Please draw the spacer that hangs a robot's base plate under the roof of its cell. Three of them stand on a 92 mm radius, 120 degrees apart, and they alone set the plate's level.

The roof pad's underside and the base plate's top are 103 mm apart. An M12 cap screw comes down through the pad and reaches 22 mm into the part; an M12 countersunk screw comes up through the plate and reaches 23 mm in. Both pass through 13.5 mm holes.

The worst pull on one is 280 N, from the robot's weight and its sideways acceleration together. It hangs in plain view above open chocolate and is wiped daily. Thirty a year.

Three equal lengths matter more here than strength: 280 N on the stress area of an M12 thread, 84 mm², is only 3 N/mm². So this is 304 bright bar, which needs no turning on its outside, faced at both ends to 103 mm. Facing also makes the ends square, and those faces are what hold the plate level. The bare length isn't enough: at the usual ±0.3 mm two spacers could differ by 0.6 mm, which over the 138 mm from one spacer to the line through the other two tilts the plate by 0.25 degrees. The drawing therefore asks that the three for one robot be faced against the same stop, match within 0.05 mm and stay together as a set. Their lengths then tilt the plate by 0.02 degrees at most.

The bar is 30 mm across. Around a 13.5 mm screw hole that leaves a ring about 8 mm wide to bear on, so the joint is stiff against tilting.

Each end is tapped M12 with 26 mm of full thread, 3 mm or more beyond where the screws reach, so they clamp before they bottom. Solid bar remains between the two holes.

The outside is plain and round, with 0.5 mm chamfers. Nothing catches a cloth or holds chocolate.

The part in CadQuery (millimetres):

```python
"""Column."""

import math
import cadquery as cq

HEADER_Z = 1831
PAD_T = 8
SHOULDER_Z = 1645
BRACKET_R = 63
PLATE_T = 12
PLATE_Z = SHOULDER_Z + BRACKET_R
COLUMN_D = 30
COLUMN_THREAD = 26
COLUMN_L = HEADER_Z - PAD_T - PLATE_Z - PLATE_T
PITCH = {3: 0.5, 4: 0.7, 5: 0.8, 6: 1, 8: 1.25, 10: 1.5, 12: 1.75, 16: 2}
POINT = 1 / math.tan(math.radians(59))  # a drill's point, for each millimetre of radius


def tapped(m, thread):
    """A drilled hole; depth is that of its full diameter."""
    pitch = PITCH[m]
    r = round(m - pitch + 0.001, 1) / 2
    depth = thread + 3 * pitch
    return (
        cq.Workplane("XZ")
        .polyline([(0, -1), (m / 2, -1), (m / 2, thread), (r, thread), (r, depth), (0, depth + r * POINT)])
        .close()
        .revolve(360, (0, 0, 0), (0, 1, 0))
    )


d = COLUMN_D
length = COLUMN_L  # the three for one robot are faced against the same stop, match within 0.05 and stay together as a set
m = 12
thread = COLUMN_THREAD
edge = 0.5

piece = cq.Workplane("XY").circle(d / 2).extrude(length).edges("%CIRCLE").chamfer(edge)
hole = tapped(m, thread)

result = piece.cut(hole).cut(hole.mirror("XY", (0, 0, length / 2)))
```
